The head of a surgical saw holds the blade's pivot shaft and the fork that swings it. Datum: the pivot's axis, and the middle of the fork's space along it; "ahead" is toward the blade's teeth.

- A neck with a 20.06 mm spigot, 8 mm long, is pressed into a 20 mm bore from behind and stops on its shoulder 28 mm behind the pivot.
- The fork needs 13 mm of height. It reaches 19.2 mm behind the pivot; the middle of the 13 mm roller that drives it lies 17 mm behind the pivot.
- On the blade's side a 31.06 mm lid, pressed into a 31 mm bore, closes the space and carries one bearing.
- On the other side sit a 10 x 15 x 4 mm bearing from 6.5 to 10.5 mm and a 17 mm lip seal, 3 mm wide. An assembly anvil must reach the fork through these seats.
- The blade's near face lies 18.5 mm from the middle. A bone slab 10 mm thick must pass beside it to within 20 mm of the pivot.
- Steam at 134 °C; 100 a year.

The slab sets the outline. The head is 29 mm thick, so its blade-side face lies only 4 mm from the blade. From 18.5 mm ahead of the pivot that face is cut back by 8 mm, which gives the slab 12 mm.

It is milled from 6061. The shape is a flat block with bores from two directions and a tapering outline, and at 100 a year a casting would need the same machining anyway. Anodising protects it from steam.

A 31 mm bore from the blade's side takes fork and lid. It leaves 2.75 mm of wall at the sides and 3 mm ahead, beside the cut-back. A 20 mm bore from behind, 16 mm deep, breaks into it and makes room for the fork's arms and the roller.

The far bearing's seat is bored straight through at 15.03 mm, without a shoulder, so the anvil can pass. The bearing is bonded there, and the shaft sets its depth. Two M3 set screws, one from each face, secure the neck's spigot.

The model, in build123d:

```python
"""Saw head."""

from build123d import *

SLIP = 0.015  # added to the radius of the bonded bearing's seat
LEAD = 0.4  # lead-in chamfer
BALL_BEARINGS = {624: (2, 6.5, 5), 686: (3, 6.5, 5), 6700: (5, 7.5, 4), 6701: (6, 9, 4), 6801: (6, 10.5, 5), 6802: (7.5, 12, 5),
                 6803: (8.5, 13, 5), 6804: (10, 16, 7), 6805: (12.5, 18.5, 7), 6806: (15, 21, 7)}  # inner radius, outer radius, width
NECK_END = 88
NECK_SPIGOT = 10
BLADE_Y, SAW_HEAD, SAW_HEAD_TIP, SAW_HEAD_HALF, SAW_LID = 116, 19, 140, 14.5, 15.5
NOSE_STEP, NOSE_RELIEF, NECK_BORE = 18.5, 8, 16  # the nose stands 12 off the blade, so that the slab of bone passes
FORK_ROOM = 6.5
HEAD_SEAL = (5, 8.5)
LIP_SEAL = 3
ALONG_X = Plane.YZ.location
FLIP = Rot(180, 0, 0)


def half_section(corners):
    """A sketch through corners (radius, z); a third number chamfers that corner."""
    points = []
    for before, corner, after in zip([corners[-1], *corners], corners, [*corners[1:], corners[0]]):
        here = Vector(corner[:2])
        points += [here + (Vector(other[:2]) - here).normalized() * corner[2] for other in (before, after)] if corner[2:] else [here]
    return Plane.XZ * Face(Wire.make_polygon(points))


def turned(*corners, at=(Pos(),), mode=Mode.ADD):
    """Revolves a half section about Z, once at each place."""
    body = revolve(half_section(corners), Axis.Z, mode=Mode.PRIVATE)
    with Locations(*at):
        add(body, mode=mode)


def ring(inner, outer, z0, z1, **words):
    turned((inner, z0), (outer, z0), (outer, z1), (inner, z1), **words)


def drilled(places, diameter, depth):
    ring(0, diameter / 2, -depth, 0, at=places, mode=Mode.SUBTRACT)


NECK_SET_SCREWS = [side * Pos(NECK_END - BLADE_Y + 4, 0, SAW_HEAD_HALF) for side in (Rot(), FLIP)]


def head_seats():
    """From the fork's room outward: the bearing's seat, bored through so that an anvil reaches the fork, and the lip seal's seat"""
    seat, floor = BALL_BEARINGS[6700][1] + SLIP, SAW_HEAD_HALF - LIP_SEAL
    return [(seat, FORK_ROOM), (seat, floor, LEAD), (HEAD_SEAL[1], floor), (HEAD_SEAL[1], SAW_HEAD_HALF)]


top = NECK_END - BLADE_Y
with BuildPart() as head:
    with BuildSketch() as outline:
        corners = ((top, NECK_SPIGOT + 2.5), (-5, SAW_HEAD + 3), (SAW_HEAD_TIP - BLADE_Y + 6, 7))
        Polygon(*[(x, -y) for x, y in corners], *corners[::-1], align=None)
        fillet(outline.vertices().group_by(Axis.X)[1], SAW_HEAD)
        fillet(outline.vertices().group_by(Axis.X)[-1], 6)
    extrude(amount=SAW_HEAD_HALF, both=True)
    turned((0, -SAW_HEAD_HALF), (SAW_LID, -SAW_HEAD_HALF), (SAW_LID, FORK_ROOM), *head_seats(), (0, SAW_HEAD_HALF), mode=Mode.SUBTRACT)
    ring(0, NECK_SPIGOT, top, top + NECK_BORE, at=[ALONG_X], mode=Mode.SUBTRACT)
    with Locations((NOSE_STEP, 0, -SAW_HEAD_HALF)):
        Box(SAW_HEAD, 2 * SAW_HEAD, NOSE_RELIEF, align=(Align.MIN, Align.CENTER, Align.MIN), mode=Mode.SUBTRACT)
    drilled(NECK_SET_SCREWS, 3, SAW_HEAD_HALF - NECK_SPIGOT + 1)

result = head.part
```
